The plug point by which a sewer crawler is fed, and hauled out when stuck. Datum: the tail block's rear face; distances run rearward.

- Tail block: 18 mm bore in its face, and two M4 screws, 21 mm to the left and right of the bore, that stand 4 mm out of it. The face is 56 mm wide and tapers toward both sides.
- Contact insert: 16 mm across, 12 long, with a small key; its pins stand out 6 mm more. Its wires leave forward.
- Cable plug: M28 x 1.5 nut, 20 mm nose that enters 9 mm deep, and a 4 mm key on top.
- O-ring: 15.5 x 1.5 mm, seals in the 18 mm bore.
- Pull 2,200 N rearward; 200 N sideways at the mouth.
- Often plugged by muddy hands; sewage outside, a dry chamber in front.
- One per crawler, 200 crawlers a year.

All of the rescue pull passes from the plug's thread into two screws, so the flange between them decides the part. Each side carries 1,100 N at 8.1 mm from the neck. Over a section 23.9 mm wide and 4 thick that is 8,900 / 64 = 140 MPa, which 303 stainless bears. Stainless also suits a thread that is used daily in grit.

The body is turned, with the M28 x 1.5 thread on its last 11 mm. The flange is then milled to a long octagon, 50 x 29 mm, which follows the block's tapering face.

In front, a spigot 7 mm long enters the 18 mm bore with an O-ring. Behind it a step carries the contact insert, which is bonded in and keyed. The mouth reaches 21 mm, so the pins end 3 mm inside it and are guarded when the plug is off. A slot 4 mm wide and 3 deep at the top takes the plug's key.

The part in build123d (millimetres):

```python
"""Tether socket. z = 0 is the tail block's rear face; z (UP here) points rearward, and the crawler's top is toward +y."""

from build123d import *

KEYWAY_W = 2.05
KEYWAY_L = 1.5
SIDES = (-1, 1)
TETHER_SCREW_Y = 21
FLANGE_T = 4
TETHER_L = 21
UP = (0, 0, 1)
HANGING = (Align.CENTER, Align.CENTER, Align.MAX)


def facing(at, way, x_dir=None):
    return Location(Plane(origin=at, x_dir=x_dir, z_dir=way))


def mirrored(half):
    """An outline that is symmetric about its second axis, from its right half."""
    return half + [(-p[0], *p[1:]) for p in reversed(half)]


def outline(plane, points):
    """A polygon; a third number rounds that corner."""
    with BuildSketch(plane) as sketch:
        Polygon(*[p[:2] for p in points], align=None)
        for x, y, r in (p for p in points if len(p) > 2):
            fillet(sketch.vertices().sort_by_distance((x, y, 0))[0], r)
    return sketch.sketch


def turn(profile):
    revolve(outline(Plane.XZ, profile), Axis.Z)


def holes(spots, into, *steps):
    """Stepped holes: (diameter, depth) from the mouth inward, or (diameter, depth, diameter there) for a taper."""
    points, top = [(0, 0, 0)], 0
    for d, depth, *end in steps:
        points += [p for p in ((d / 2, 0, top), ((end or [d])[0] / 2, 0, depth)) if p != points[-1]]
        top = depth
    cutter = Solid.revolve(Face(Wire.make_polygon(points + [(0, 0, top)] * bool(points[-1][0]))), 360, Axis.Z)
    add([cutter.moved(facing(spot, into)) for spot in spots], mode=Mode.SUBTRACT)


def keyway(z, bore, depth):
    """Clocks a contact insert in its seat."""
    with BuildSketch(Pos(0, bore / 2, z)) as way:
        SlotOverall(2.2, KEYWAY_W, 90)
    extrude(way.sketch, depth, mode=Mode.SUBTRACT)


TETHER_THREAD = (10, TETHER_L)  # M28 x 1.5 for the tether plug's nut
TETHER_PROFILE = [(6, -7), (8.6, -7), (8.98, -6), (8.98, -4.5), (7.8, -4.5), (7.8, -2.5), (8.98, -2.5), (8.98, 0), (26, 0), (26, FLANGE_T), (12.9, FLANGE_T), (12.9, TETHER_THREAD[0]), (14, TETHER_THREAD[0]),
                  (14, TETHER_L - 1), (13, TETHER_L), (10.5, TETHER_L), (10, TETHER_L - 0.5), (10, 12), (8, 12), (8, 0), (6, 0)]

with BuildPart() as socket:
    turn(TETHER_PROFILE)
    with BuildSketch():
        Circle(30)
        add(outline(Plane.XY, mirrored([(9, -14.5), (25, -4, 3), (25, 4, 3), (9, 14.5)])), mode=Mode.SUBTRACT)
    extrude(amount=FLANGE_T, mode=Mode.SUBTRACT)
    holes([(s * TETHER_SCREW_Y, 0, 0) for s in SIDES], UP, (4, FLANGE_T))
    keyway(12, 16, -KEYWAY_L)
    with Locations((0, 12, TETHER_L)):
        Box(4, 6, 3, align=HANGING, mode=Mode.SUBTRACT)  # keys the plug

result = socket.part
```
